- The left flank of a robot's lift-off engine bonnet.
- Corners of its inner face, in mm left of centre / ahead of the rear axle / above ground: A 262/1919/1409, B 358/1784/2174, C 497/1518/1977, D 797/960/1815, E 797/937/1390, F 468/1540/1365, G 371/1720/1417. All lie in one plane.
- Neighbours joined to it: nose frame along AB, upper panel along BCD, floor along EF and GA.
- A door closes against DE with a 3 mm gap.
- Below FG is an open air gap, to be sheltered from rain and falling chaff.
- A marker lamp with an M16 stud stands square to the panel at 346/1770/1505.
- It carries only its own weight and a hand's push.
- 20 a year.

All seven corners share a plane, so the panel is flat and its outline follows the neighbours' edges. I use 2.5 mm aluminium 5052: light enough for a bonnet that is lifted off by hand, weldable at its corner seams, and soft enough to fold.

The one shape left to choose is the shelter over the air gap. I fold a lip from the same sheet along FG, so there is no extra piece or seam. It turns out through 59° and reaches about 27 mm outward and 16 mm down. Water and chaff running down the panel drip off beyond the opening, while air still enters from below. The lip tapers from 211 mm at its root to 173 mm, which takes the sharp corners off its ends.

The lamp gets a 16.5 mm hole. The laser cuts outline and hole in one go.

CAD program (FreeCAD, mm):

```python
"""Left cheek."""

import math
import FreeCAD as App
import Part
from FreeCAD import Vector

SKIN_T = 2.5
BODY_HALF = 797
SILL = 1390
WAIST = 1815
BONNET_END = -960
NOSE_FOOT, NOSE_LEAN = (-1930, 1348), 10
NOSE = [(262, 1409), (358, 2174)]  # x, z
OUT = Vector(1, 0, 0)


def normal_of(points):
    return sum((a.cross(b) for a, b in zip(points, [*points[1:], points[0]])), Vector()).normalize()


def polygon(points):
    return Part.Face(Part.makePolygon([*points, points[0]]))


def set_back(corner, neighbour, inward, setback):
    """The corner, moved toward its neighbour until it is the setback away from the fold."""
    side = neighbour - corner
    return corner + side * (setback / side.dot(inward))


def on_facet(corners, y, z):
    """The point of a slanting facet's plane at y and z."""
    n, origin = normal_of(corners), corners[0]
    return Vector(origin.x - (n.y * (y - origin.y) + n.z * (z - origin.z)) / n.x, y, z)


def on_nose(x, z):
    return Vector(x, NOSE_FOOT[0] + (z - NOSE_FOOT[1]) * math.tan(math.radians(NOSE_LEAN)), z)


NOSE_JAW, NOSE_TEMPLE = (on_nose(*p) for p in NOSE)
WAIST_CORNER = Vector(BODY_HALF, BONNET_END, WAIST)
CHEEK = [NOSE_JAW, WAIST_CORNER, NOSE_TEMPLE]
CHEEK_OUT = normal_of(CHEEK)
CHEEK_DIP = on_facet(CHEEK, -1518, 1977)
SILL_CORNER = Vector(BODY_HALF, BONNET_END + (WAIST - SILL) * CHEEK_OUT.z / CHEEK_OUT.y, SILL)
CHEEK_LAMP = on_facet(CHEEK, -1770, 1505)


def floor_height(y):
    return NOSE_FOOT[1] + (SILL - NOSE_FOOT[1]) * (y - NOSE_FOOT[0]) / (SILL_CORNER.y - NOSE_FOOT[0])


INTAKE_TOP = on_facet(CHEEK, -1720, NOSE_JAW.z + floor_height(-1720) - floor_height(NOSE_JAW.y))
INTAKE_END = on_facet(CHEEK, -1540, floor_height(-1540))


def make_left_cheek():
    """The bonnet's flank, with a lip over the air intake."""
    a, b = INTAKE_TOP, INTAKE_END
    along = (b - a).normalize()
    lip_way = (CHEEK_OUT + along.cross(CHEEK_OUT) * 0.6).normalize()
    flare = lip_way * 32
    lip_out = lip_way.cross(along)

    # The lip folds toward the metal's side, so the facets meet on the outside of the bend
    angle = CHEEK_OUT.getAngle(lip_out)
    face_radius = 3 + SKIN_T
    setback = face_radius * math.tan(angle / 2)
    inward = CHEEK_OUT.cross(along)
    cheek_top = set_back(a, NOSE_JAW, inward, setback)
    cheek_end = set_back(b, SILL_CORNER, inward, setback)
    lip_tip_a, lip_tip_b = a + flare + along * 30, b + flare - along * 8
    lip_top = set_back(a, lip_tip_a, lip_way, setback)
    lip_end = set_back(b, lip_tip_b, lip_way, setback)

    cheek = polygon([NOSE_JAW, NOSE_TEMPLE, CHEEK_DIP, WAIST_CORNER, SILL_CORNER, cheek_end, cheek_top]).extrude(CHEEK_OUT * SKIN_T)
    lip = polygon([lip_top, lip_end, lip_tip_b, lip_tip_a]).extrude(lip_out * SKIN_T)

    # The bend is as long as the edges of both facets allow
    first = max((p - a).dot(along) for p in (cheek_top, lip_top))
    last = min((p - a).dot(along) for p in (cheek_end, lip_end))
    root, up = a + inward * setback, CHEEK_OUT * SKIN_T
    strip = polygon([root + along * first, root + along * last, root + along * last + up, root + along * first + up])
    bend = strip.revolve(root + CHEEK_OUT * face_radius, along * -1, math.degrees(angle))

    height = 2 * SKIN_T + 2
    hole = Part.makeCylinder(16.5 / 2, height, CHEEK_LAMP - CHEEK_OUT * (height / 2), CHEEK_OUT)
    return cheek.multiFuse([bend, lip]).removeSplitter().cut(hole)


result = make_left_cheek()
Part.show(result)
```
